The speaker of a robot controller is plugged in through the side of the case. This block carries its socket on the side panel.

- Panel: 2 mm thick, with a 13.2 mm square opening. Datum: the panel's outer face, at the opening's centre.
- Socket: 7 mm wide, 6.4 mm high and 7 mm long, with its axis 3.3 mm above the datum. Two leads come out of its rear end, and six solder legs stand 2.2 mm out of its underside.
- Inside, a fixed wall stands 9.6 mm behind the panel's inner face. The leads need at least 5 mm in front of it to bend.
- Plug: its nose is 4.6 mm across and 7 mm long, and 5 mm of it must enter the socket before the plug's shoulder stops.
- Marks on the panel begin 8.4 mm above the datum.
- Children push and pull the plug; the block must not be pressed through the panel.
- 20,000 a year.

The leads set the height. If the socket began at the panel's inner face, its 7 mm would leave 2.6 mm to the wall behind. I raise the block 4.5 mm above the panel, so the socket's mouth lies 2.5 mm outside and 7.1 mm remain for the leads.

The front wall is 2 mm thick, because the plug's nose is 7 mm long and 5 mm of it belongs in the socket. Its hole is 4.9 mm.

The block is 16 mm square, so it rests on the panel all round the opening and can't be pushed through. It stays below the marks. A 13 mm spigot centres it, and the rim gives the bond its area. The spigot is open at the top, where the socket needs the room, and the hollow below the socket clears its legs.

The socket is glued in from behind, with its mouth on about 26 mm² of the front wall. A pull on the plug presses it against that wall, but a push loads the glue alone until the plug's shoulder meets the block, so the glued joint must be tested with a child's push before the block is released.

It is moulded in ABS like a cup, without slides. Two shallow round recesses and a groove mark its face.

CAD program (OpenSCAD, mm):

```openscad
// Port block.
// The raised block on the left panel, which holds the speaker's socket.

$fn = 96;

HOLE = 4.85;
DRAFT = 0.6;
CASE_WALL = 2;
BLOCK_AT = [19, 39];
BLOCK_SIZE = 16;
BLOCK_HIGH = 4.5;
BLOCK_PORT = [19, 42.3];
PORT_HOLE = 4.9;
SOCKET_SIZE = [7, 6.4, 7];

BLOCK_CORNER = 2;
BLOCK_FILLET = 0.6;
port = BLOCK_PORT - BLOCK_AT;
eps = 0.01;

module at_corners(wide, high, corner)
    for (x = [-1, 1], y = [-1, 1])
        translate([x * (wide / 2 - corner), y * (high / 2 - corner), 0])
            children();

module oblong(wide, high, corner)
    hull()
        at_corners(wide, high, corner)
            circle(corner);

// A rounded cutter, sized at z0 and narrowing by the draft toward z1; it starts eps below z0.
module drafted_round(wide, high, corner, z0, z1) {
    slope = tan(DRAFT);
    hull()
        at_corners(wide, high, corner)
            translate([0, 0, z0 - eps])
                cylinder(h = z1 - z0 + eps, r1 = corner + eps * slope, r2 = corner - (z1 - z0) * slope);
}

// The same with sharp corners.
module drafted_square(wide, high, z0, z1) {
    low = [wide, high] + 2 * eps * tan(DRAFT) * [1, 1];
    top = [wide, high] - 2 * (z1 - z0) * tan(DRAFT) * [1, 1];
    translate([0, 0, z0 - eps])
        linear_extrude(z1 - z0 + eps, scale = [top.x / low.x, top.y / low.y])
            square(low, center = true);
}

// The drafted block, with its top edge rounded.
module block() {
    arc_z = BLOCK_HIGH - BLOCK_FILLET;
    arc_r = BLOCK_CORNER - arc_z * tan(DRAFT) - BLOCK_FILLET / cos(DRAFT);
    steps = 24;
    hull()
        at_corners(BLOCK_SIZE, BLOCK_SIZE, BLOCK_CORNER)
            rotate_extrude()
                polygon(concat(
                    [[0, 0], [BLOCK_CORNER, 0]],
                    [for (i = [0:steps])
                        let (a = DRAFT + (90 - DRAFT) * i / steps)
                        [arc_r + BLOCK_FILLET * cos(a), arc_z + BLOCK_FILLET * sin(a)]],
                    [[0, BLOCK_HIGH]]
                ));
}

// The rim that goes through the case wall, open on the port's side.
module rim()
    difference() {
        translate([0, 0, -CASE_WALL])
            linear_extrude(CASE_WALL + eps)
                oblong(BLOCK_SIZE - 3, BLOCK_SIZE - 3, 0.6);
        translate([port.x - (SOCKET_SIZE.x + 0.4) / 2, 0, -CASE_WALL - eps])
            cube([SOCKET_SIZE.x + 0.4, BLOCK_SIZE / 2, CASE_WALL + 3 * eps]);
    }

module port_block()
    difference() {
        union() {
            block();
            rim();
        }
        drafted_round(BLOCK_SIZE - 5.2, BLOCK_SIZE - 5.2, 0.5, -CASE_WALL, BLOCK_HIGH - CASE_WALL);
        translate(port)
            drafted_square(SOCKET_SIZE.x + 0.3, SOCKET_SIZE.y + 0.3, -CASE_WALL, BLOCK_HIGH - CASE_WALL);
        translate(port)
            cylinder(h = BLOCK_HIGH + eps, d = PORT_HOLE);
        for (x = [-3.6, 3.6])
            translate([x, -3.9, BLOCK_HIGH - 1])
                cylinder(h = 1 + eps, d = HOLE);
        translate([-BLOCK_SIZE / 2, -0.6, BLOCK_HIGH - 0.3])
            cube([BLOCK_SIZE, 0.4, 0.3 + eps]);
    }

port_block();
```
